A sweeping roller is driven by an SPZ belt from a motor with a pulley of 63 mm pitch diameter, and this part takes the belt on the roller's shaft. The motor turns at 1,500 rpm and gives 9.5 Nm, 19 Nm at its peak; the roller should turn at about 600 rpm. The shaft is 25 mm across, with a key 8 mm wide and 28 mm long that stands 3 mm proud. Measured from the belt's centreline, a link's face lies 26 mm inboard, and an end washer closes the shaft 11 mm outboard. Dust and damp get in. The number is 200 a year.

The speed asks for a ratio near 2.5, so the pitch diameter is 160 mm: 1,500 × 63/160 = 590 rpm. Peak torque is then 19 × 160/63 = 48 Nm.

The pulley is aluminium 6061-T6, which keeps the swinging roller light and needs no coating in the groove. A sawn disc is turned; rim, groove and bore are finished in one chucking so that the belt runs true, and the keyway is broached. The groove narrows from 9.9 to 2.3 mm over its 11 mm depth, an angle of 38°. The 34° that suits SPZ pulleys up to 80 mm is too narrow at 160 mm: the belt would bear only on its outer edges and wear early. The rim is 22 mm wide, shorter than the key, so a 50 mm hub extends it inboard by 13 mm and stops 2 mm short of the link. The key's straight flank then bears with about 3,860 N / (20 × 3) = 64 MPa, well within what this alloy stands.

The shaft has no shoulder inboard of the pulley and the end washer holds it only outward, so a plain hub could cross the 2 mm gap and rub on the link. An M6 x 8 set screw in the hub therefore bears on the key, 16 mm inboard of the belt's centreline; a long drill, tap and hexagon key reach past the rim. The end washer's screw is tightened first, as it draws the pulley in by 0.5 mm until the washer meets the shaft; the set screw, with thread locker, then holds the hub 1.5 mm off the link.

CAD program (CadQuery, mm):

```python
"""Roller pulley."""

import cadquery as cq

HUB_KEYWAY = {20: 2.8, 25: 3.3}  # depth by bore, DIN 6885
PLATE = 3
LUG = 15
POST_D = 25
WASHER_T = 4
WALL_X = 397
BAFFLE_X = WALL_X + PLATE
FLANGE_UNIT_H = 36
ROLLER_LINK_X = BAFFLE_X + FLANGE_UNIT_H + WASHER_T
BELT_GROOVE = (9.9, 2.3)  # width at the mouth and at the floor, for an SPZ belt on a pulley above 80: 38 degrees
BELT_X = 481
PULLEY_W = 22
LARGE_PULLEY_R = 80
KEY_SCREW_Z = -16  # the set screw on the key, from the belt's centreline


def keyway(bore, width, z0, z1):
    """A hub's keyway to DIN 6885, on the +x side."""
    return cq.Workplane("XY", origin=(0, 0, z0)).box(bore / 2 + HUB_KEYWAY[bore], width, z1 - z0, centered=(False, True, False))


def vee_rim(r):
    """The rim of a pulley of pitch radius r for an SPZ belt."""
    outer, half, mouth, floor = r + 2, PULLEY_W / 2, BELT_GROOVE[0] / 2, BELT_GROOVE[1] / 2
    return [(outer - 1, -half), (outer, -half + 1), (outer, -mouth), (r - 9, -floor), (r - 9, floor), (outer, mouth), (outer, half - 1), (outer - 1, half)]


bore, half, back = POST_D / 2 + 0.01, PULLEY_W / 2, ROLLER_LINK_X + LUG + 2 - BELT_X

pulley = (
    cq.Workplane("XZ")
    .polyline([(bore, back + 0.5), (bore + 0.5, back), (24, back), (25, back + 1), (25, -half), *vee_rim(LARGE_PULLEY_R), (bore + 0.5, half), (bore, half - 0.5)])
    .close()
    .revolve(360, (0, 0), (0, 1))
)
pulley = pulley.cut(keyway(POST_D, 8, back, half))

# tapped M6, drawn at the thread's full diameter
key_screw = cq.Workplane("YZ", origin=(POST_D / 2, 0, KEY_SCREW_Z)).circle(6 / 2).extrude(26 - POST_D / 2)

result = pulley.cut(key_screw)
```
